Chips that fall into a conveyor's infeed can bounce out at the tail, between the casing's rounded end wall and the sloping apron above it, and this barrier has to shut that gap; 200 a year. From the discharge end and the casing's underside, the end wall is 445 mm wide and curves at 63.5 mm radius about a point 2,070.5 mm along and 63.5 mm up; the apron's rear edge is at 2,088.5 mm, its underside there 138.5 mm high; and the machine's drip plate hangs behind it down to 160 mm. It meets only bouncing chips and splashed emulsion, but hands reach it when the tail is flushed.

A low upright plate on the end wall is enough, since only loose chips strike it. It is a flat laser blank of 3 mm S235, welded on and painted with the casing.

It stands with its front face at 2,091 mm, 2.5 mm behind the apron, so the chute can be lifted out past it. The wall's surface is 123.6 mm high there. With 15 mm of height the plate reaches 138.6 mm, level with the apron's underside, and closes the gap over the full 445 mm.

The middle 194 mm stand 25 mm high, to 148.6 mm. That leaves 11 mm open under the drip plate, against 21 mm toward the sides, where small chips can still escape.

The corners of the steps are rounded to 3 mm for the hands that flush the tail. The lower edge is straight, and the wall falls away about 1 mm behind it, which leaves a groove for the weld.

The model, in build123d:

```python
"""Tail stop. Shuts the gap between tail wall and apron from side to side; its middle stands higher.
Origin: middle of its lower edge, on the front face, 2,091 mm from the discharge end and 123.6 mm above the casing's underside; +y points away from the discharge end, +z up."""

from build123d import *

WIDTH = 451
WALL = 3
CORNER_R = 3  # of sheet corners that hands meet
SIDE_X = WIDTH / 2
INNER_X = SIDE_X - WALL
STOP_W = 194
STOP_H = 25
STOP_FOOT_H = 15


def window(u, v, radius=0):
    """A rectangle from u[0] to u[1] and from v[0] to v[1]."""
    with BuildSketch() as outline:
        with Locations((sum(u) / 2, sum(v) / 2)):
            Rectangle(abs(u[1] - u[0]), abs(v[1] - v[0]))
        if radius:
            fillet(outline.vertices(), radius)
    return outline.sketch


with BuildPart() as part:
    with BuildSketch(Plane.XZ) as outline:
        add(window((-INNER_X, INNER_X), (0, STOP_FOOT_H)))
        add(window((-STOP_W / 2, STOP_W / 2), (0, STOP_H)))
        fillet(outline.vertices().filter_by_position(Axis.Y, STOP_FOOT_H, STOP_H), CORNER_R)
    extrude(amount=-WALL)

result = part.part
```
